Crumbs drop where a conveyor belt turns round its last roller. Design what catches them.

Datum: the roller's axis, x outwards, z up. Over the belt the turn has a radius of 22 mm, and the belt is 700 mm wide. It runs back inwards and downwards, and at x = −69 it is about 40 mm below the axis. Two flat hangers carry your part. Their facing sides are 818 mm apart, and they reach from x = −102 to −62 and from z = −165 to −61.

The next conveyor is close, so stay within x = 52. A day's crumbs weigh under 1 kg, and staff brush them out with one hand from the end. It is wiped with a damp cloth. 20 a year.

One folded strip does the job: a 76 mm back, a 92 mm floor and a 36 mm lip. With its heel at x = −69 the tray runs under the whole turn and ends at x = 44, which is 22 mm past the belt.

The lip rises at 60° from the floor, not upright, so a brush sweeps crumbs out over it. The back stops crumbs from rolling inwards and stays below the returning belt.

The tray is 818 mm long, to meet both hangers, and reaches 59 mm past the belt on each side. The ends of its back weld to the hangers. The load is tiny, so 1.5 mm 304 is enough. It is laser-cut and folded twice.

CAD program (build123d, mm):

```python
"""Crumb tray. Its heel is the origin, at x = -69 and z = -169 from the roller's axis, and its lip is at +x."""

import math
from build123d import *

PX = (1, 0, 0)
PY = (0, 1, 0)
NY = (0, -1, 0)
RAIL_Y = 420
RAIL_T = 8
BED_Y = RAIL_Y - RAIL_T
TRAY = (92, 76)
TRAY_T = 1.5
TRAY_LIP = (36, 60)
HANGER_T = 3


def angle(width, depth, t, plane):
    """A sheet folded to an L: its heel is the origin, its legs run along x and y."""
    with BuildSketch(plane) as section:
        with Locations((width, depth)):
            RectangleRounded(2 * width, 2 * depth, 2 * t)
            RectangleRounded(2 * width - 2 * t, 2 * depth - 2 * t, t, mode=Mode.SUBTRACT)
        Rectangle(width, depth, align=(Align.MIN, Align.MIN), mode=Mode.INTERSECT)
    return section.sketch


lip, slope = TRAY_LIP[0], math.radians(TRAY_LIP[1])
r, floor, back = TRAY_T, TRAY[0], TRAY[1]
with BuildPart() as tray:
    extrude(angle(floor, back, r, Plane.XZ), amount=BED_Y - HANGER_T, both=True)
    with BuildSketch(Plane((floor, 0, 0), PY, PX)) as edge:
        Rectangle(2 * (BED_Y - HANGER_T), r, align=(Align.CENTER, Align.MIN))
    revolve(edge.sketch, Axis((floor, 0, 2 * r), NY), TRAY_LIP[1])
    with BuildSketch(Plane((floor + 2 * r * math.sin(slope), 0, 2 * r * (1 - math.cos(slope))), PY, (math.cos(slope), 0, math.sin(slope)))) as rim:
        Rectangle(2 * (BED_Y - HANGER_T), r, align=(Align.CENTER, Align.MIN))
    extrude(rim.sketch, amount=lip)

result = tray.part
```
